This part ends the piston rod of a platform leg and holds a joint's eye on a cross pin. Measured from the pin's centre, the eye is R31 and 36 mm wide with its washers (±0.14), and its shaft widens to Ø46 at 37 mm and on to Ø62 at 50 mm; the pin has seats of Ø31 on one side and Ø24 on the other, ending 28.7 mm out under a clamping washer; a shim on the Ø70 rod's end lies at 79 mm, the rod is tapped M52 × 2, 45 mm deep, takes 450 N m of tightening, and has an M6 locking screw at 87 mm. When the leg leans farthest, with 72° left between it and the shaft, the joint's housing comes to 33.7 mm from the leg's axis at 61 mm and 40 mm at 74 mm; the worst stop pushes 56 kN or pulls 53 kN, and 180 are needed a year.

The leaning joint sets the shape. A neck as thick as the rod, R35, would hit the housing at 33.7 mm. I make it Ø60, which clears the housing by 3.7 mm, and flare it to Ø70 only from 69 to 74 mm, where there is room, so that the collar seats on the shim. The tightest spot is the neck's edge at the gap's floor, 37 mm out: there the leaning shaft's cone passes by only 0.8 mm, so the neck must not grow thicker.

Turned 42CrMo4 bar, quenched and tempered, suits the slim ears. Gap, flats and pin hole are milled.

The M52 × 2 spigot is 40 mm long. Its first 12 mm are relieved to Ø49, so the locking screw bears on plain metal and not on threads. Tightening to 450 N m already stretches that section with about 61 kN (at a friction of 0.12), and the worst pull adds at most its whole 53 kN: 114 kN / 1,886 mm² = 60 MPa, with some 10 MPa of shear from the tightening. The steel yields at about 650 MPa.

The 36.3 mm gap gives the eye end play even with the thickest washers. The ears end at R35, before the shaft widens, and are 58 mm across, so the pin's washer clamps the ear.

The part in build123d (millimetres):

```python
"""Upper fork."""

import math
from build123d import *

LOW = (Align.CENTER, Align.CENTER, Align.MIN)
HIGH = (Align.CENTER, Align.CENTER, Align.MAX)


def sin(angle):
    return math.sin(math.radians(angle))


def cos(angle):
    return math.cos(math.radians(angle))


LEG_L = 1355  # pin to pin, parked
EYE_LEAD_IN = 0.6
NEEDLE_W = 30
WASHER_T = 3  # the thrust washers sit in the eye's bore; their chamfers lead it into the fork
FORK_R, FORK_W, FORK_NECK_D, FORK_THROAT = 35, 58, 60, 37
EYE_PLAY = 0.3
FORK_GAP = NEEDLE_W + 2 * WASHER_T + EYE_PLAY
FORK_ROOT = math.sqrt(FORK_R**2 - FORK_NECK_D**2 / 4)
PIN_HEAD_D = 31
PIN_TIP_D = 24
TUBE_D = 125
ROD_D = 70
ROD_TOP = 1275
FORK_THREAD = 52
FORK_SPIGOT_L = 40
FORK_SHIM = (FORK_THREAD + 0.5, ROD_D - 1, 1)  # 2 thick as sold; each layer of 0.05 that is peeled off turns the piston 9 degrees
FORK_COLLAR, FORK_COLLAR_T = LEG_L - ROD_TOP - FORK_SHIM[2], 10
FORK_RELIEF = (FORK_THREAD - 3, FORK_COLLAR, FORK_COLLAR + 12)  # the set screw bears here
UPPER_FORK_OUTSIDE = [(FORK_NECK_D, FORK_ROOT), (FORK_NECK_D, FORK_COLLAR - FORK_COLLAR_T), (ROD_D, FORK_COLLAR - FORK_COLLAR_T / 2),
                      (ROD_D, FORK_COLLAR, 0.5), (FORK_THREAD, FORK_COLLAR), (FORK_THREAD, FORK_COLLAR + FORK_SPIGOT_L, 1.5)]


def contour(corners, inside=False):
    """(radius, z) along a turned outline, with its chamfers."""
    points = [Vector(c[0] / 2, c[1]) for c in corners]
    face = Vector(1 if inside else -1, 0)
    line = []
    for corner, before, here, after in zip(corners, [points[0] + face] + points, points, points[1:] + [points[-1] + face]):
        line += [here + (other - here).normalized() * corner[2] for other in (before, after)] if len(corner) > 2 else [here]
    return [(p.X, p.Y) for p in line]


def section(points):
    with BuildSketch(Plane.XZ) as half:
        Polygon(*points, align=None)
    return half.sketch


def turned(outside, inside=None):
    bore = contour(inside, True) if inside else [(0, outside[0][1]), (0, outside[-1][1])]
    return section(contour(outside) + bore[::-1])


def ring(d, other_d, z0, z1):
    return section([(d / 2, z0), (other_d / 2, z0), (other_d / 2, z1), (d / 2, z1)])


def radial(angle, z, r=TUBE_D / 2):
    """A place on a round wall: z points out of it, y along the leg."""
    return Plane((r * cos(angle), r * sin(angle), z), (-sin(angle), cos(angle), 0), (cos(angle), sin(angle), 0)).location


def knuckle():
    """Ball end of a fork, with its gap, flats and pin hole."""
    Cylinder(FORK_NECK_D / 2, FORK_THROAT, align=LOW)
    Sphere(FORK_R)
    with Locations((0, 0, FORK_THROAT)):
        Box(FORK_GAP, 3 * FORK_R, 3 * FORK_R, align=HIGH, mode=Mode.SUBTRACT)
        with GridLocations(FORK_W + FORK_R, 0, 2, 1):
            Box(FORK_R, 3 * FORK_R, 3 * FORK_R, align=HIGH, mode=Mode.SUBTRACT)
    with Locations(radial(0, 0, FORK_W / 2)):
        Hole(PIN_TIP_D / 2)
        CounterSinkHole(PIN_HEAD_D / 2, PIN_HEAD_D / 2 + EYE_LEAD_IN, FORK_W / 2, counter_sink_angle=90)


with BuildPart() as fork:
    revolve(turned([(FORK_NECK_D, FORK_THROAT)] + UPPER_FORK_OUTSIDE[1:]), Axis.Z)
    revolve(ring(ROD_D, *FORK_RELIEF), Axis.Z, mode=Mode.SUBTRACT)
    knuckle()

result = fork.part
```
